Four hydraulic hoses leave the motor housing through a window in a steel plate 20 thick. The window is 80 square with 15 corner radii. Stop the hoses from chafing on the steel and keep mud out.

From the window's centre the hoses pass at 20 to each side and 20 up and down. The two on the outboard side are 20 in diameter, the two inboard ones 13. Their crimped ends are thicker than the hose and are already fitted, so nothing can be threaded over them.

The hoses are short. Under pressure they change length by a few per cent and must be free to creep through. Expect oil mist, mud and frost. Two per machine, 600 a year; a mould would have to pay on that.

600 a year will not pay for a mould, so the shape has to come out of flat sheet: nitrile rubber, which stands oil, 20 thick like the plate, cut by water jet. A laser would char rubber this thick and leave the cut tapered.

The outline is the window plus 0.8 all round, 81.6 square. Pushed in, it is squeezed by 2% and holds itself, with no flange or clamp.

Each hole is the size of its hose, 20 or 13. That is close enough to keep mud out, yet the hose can still slide when pressure changes its length.

The crimped ends cannot pass the holes, so a 1 mm slit runs from each hole to the nearest side edge. The rubber is opened, laid over the hoses and pressed into the window, which squeezes the slits almost shut. The two larger holes lie on one side, so a wrongly turned grommet shows at once.

The part in FreeCAD (millimetres):

```python
"""Hose grommet. Fills the end plate's window and carries the four hoses, which can slide in it; it is slit to go over them."""

import FreeCAD as App
import Part
from FreeCAD import Vector

END_T = 20
HOSE_WINDOW_U, HOSE_WINDOW_Z, HOSE_WINDOW, HOSE_WINDOW_R = -197, 276, 80, 15  # the window: its centre from the track's middle (minus is inboard) and above the floor, its side and its corner radius
GROMMET_PRESS, GROMMET_SLIT = 0.8, 1
LINES = {  # thread, pitch, hexagon, bore, hose outside
    "large": (20.96, 1.814, 27, 12, 20),  # G1/2, DN12
    "small": (13.16, 1.337, 19, 6, 13),  # G1/4, DN6
}
PORTS = [  # hose size, then the port's place on the travel motor's valve block; only the size counts here
    ("large", -195, 21), ("large", -195, -21),  # A and B
    ("small", -232, 36), ("small", -232, 0), ("small", -232, -36),  # drain, range pilot, drain
]
OUTLET_PITCH = 40
OUTLETS = [(HOSE_WINDOW_U + a * OUTLET_PITCH / 2, HOSE_WINDOW_Z + b * OUTLET_PITCH / 2) for a in (1, -1) for b in (1, -1)]
HOSES = list(zip(PORTS, OUTLETS))  # the lower drain has no hose and is plugged, so that the case stays full

side = HOSE_WINDOW + 2 * GROMMET_PRESS
grommet = Part.makeBox(side, side, END_T, Vector(-side / 2, -side / 2, 0))
corners = [e for e in grommet.Edges if e.BoundBox.ZLength > END_T / 2]
grommet = grommet.makeFillet(HOSE_WINDOW_R + GROMMET_PRESS, corners)

for (size, _, _), (u, z) in HOSES:
    hole = Part.makeCylinder(LINES[size][4] / 2, END_T)
    slit = Part.makeBox(HOSE_WINDOW / 2, GROMMET_SLIT, END_T, Vector(0, -GROMMET_SLIT / 2, 0))
    cutter = hole.fuse(slit)
    # each slit runs out to the nearer side
    turn = 0 if u > HOSE_WINDOW_U else 180
    cutter.Placement = App.Placement(Vector(u - HOSE_WINDOW_U, z - HOSE_WINDOW_Z, 0), App.Rotation(Vector(0, 0, 1), turn))
    grommet = grommet.cut(cutter)

result = grommet.removeSplitter()
Part.show(result)
```
